Four bag hangers sit on one horizontal arm, a polished Ø19 stainless tube, and each needs a piece that joins its bar to the arm: 600 a year. Zero is the arm's axis, x along it, y along the bar. The bar is an extruded channel open at the top, 302 long, with walls 3 thick and 18 apart before it is painted. Its top edge is at z 0 and its web 42 below. The walls have notches round the arm and clear holes for M3 screws at y ±56, z -5. Bags load a bar with 40 N, and all of it may hang on a hook at y -66. The bar must then neither turn nor slide, yet the user should be able to shift it along the arm. Disinfectant is wiped over it.

The worst case is 40 N on the off-centre hook: 40 × 66 = 2.6 N·m, trying to turn the bar on the arm. At the tube's surface that is 280 N. An M6 set screw from above grips at its point and at the bore opposite, so at a friction of 0.15 it needs about 930 N of clamping, easy for M6. Loosened, it lets the bar slide.

The saddle is milled from 6061, 17.5 wide (+0/-0.1) for walls 18 apart. Paint of up to 0.08 on either wall takes 0.16, and the extrusion may come 0.3 narrow, which leaves 17.54; a saddle of 17.9 would be 0.36 too wide for that and jam. In a wider bar the M3 screws draw the walls in against it. The 19.1 bore is close, so the bar doesn't rock. Material rises to z 17 over the bore, which leaves about 7.5 mm of thread for the set screw, and slopes down to the ends.

It is 132 long, to reach the M3 screws at ±56. Over those 112 mm the 2.6 N·m become only 24 N a side. Its edges are tumbled round before anodising, since hands shift it.

The part in FreeCAD (millimetres):

```python
"""Saddle. Sits in the hanger bar and is locked on the arm by a set screw."""

import FreeCAD as App
import Part
from FreeCAD import Vector

POLE_D = 19
BAR = (24, 302, 52)
BAR_WALL = 3
SADDLE_HALF, SADDLE_TOP, SADDLE_SCREW_Y, SADDLE_SCREW_Z = 66, 17, 56, -5
POLE_BORE = POLE_D + 0.1


def both_sides(*corners):
    """The corners of a right half, and their mirror images."""
    return [*corners, *[(-y, z) for y, z in reversed(corners)]]


half = BAR[0] / 2 - BAR_WALL - 0.25  # 17.5 wide, +0/-0.1: paint and a narrow extrusion may leave 17.54 between the walls
outline = [Vector(-half, y, z) for y, z in both_sides((SADDLE_HALF, -16), (SADDLE_HALF, 1), (30, SADDLE_TOP))]
part = Part.Face(Part.makePolygon(outline + outline[:1])).extrude(Vector(2 * half, 0, 0))

top_corners = [
    e for e in part.Edges
    if abs(abs(e.CenterOfMass.y) - 30) < 0.01 and abs(e.CenterOfMass.z - SADDLE_TOP) < 0.01
]
part = part.makeFillet(10, top_corners)

bores = [Part.makeCylinder(POLE_BORE / 2, 2 * half, Vector(-half, 0, 0), Vector(1, 0, 0))]
for side in (-1, 1):
    bores.append(Part.makeCylinder(3 / 2, 2 * half, Vector(-half, side * SADDLE_SCREW_Y, SADDLE_SCREW_Z), Vector(1, 0, 0)))
bores.append(Part.makeCylinder(6 / 2, SADDLE_TOP))
for bore in bores:
    part = part.cut(bore)

result = part.removeSplitter()
Part.show(result)
```
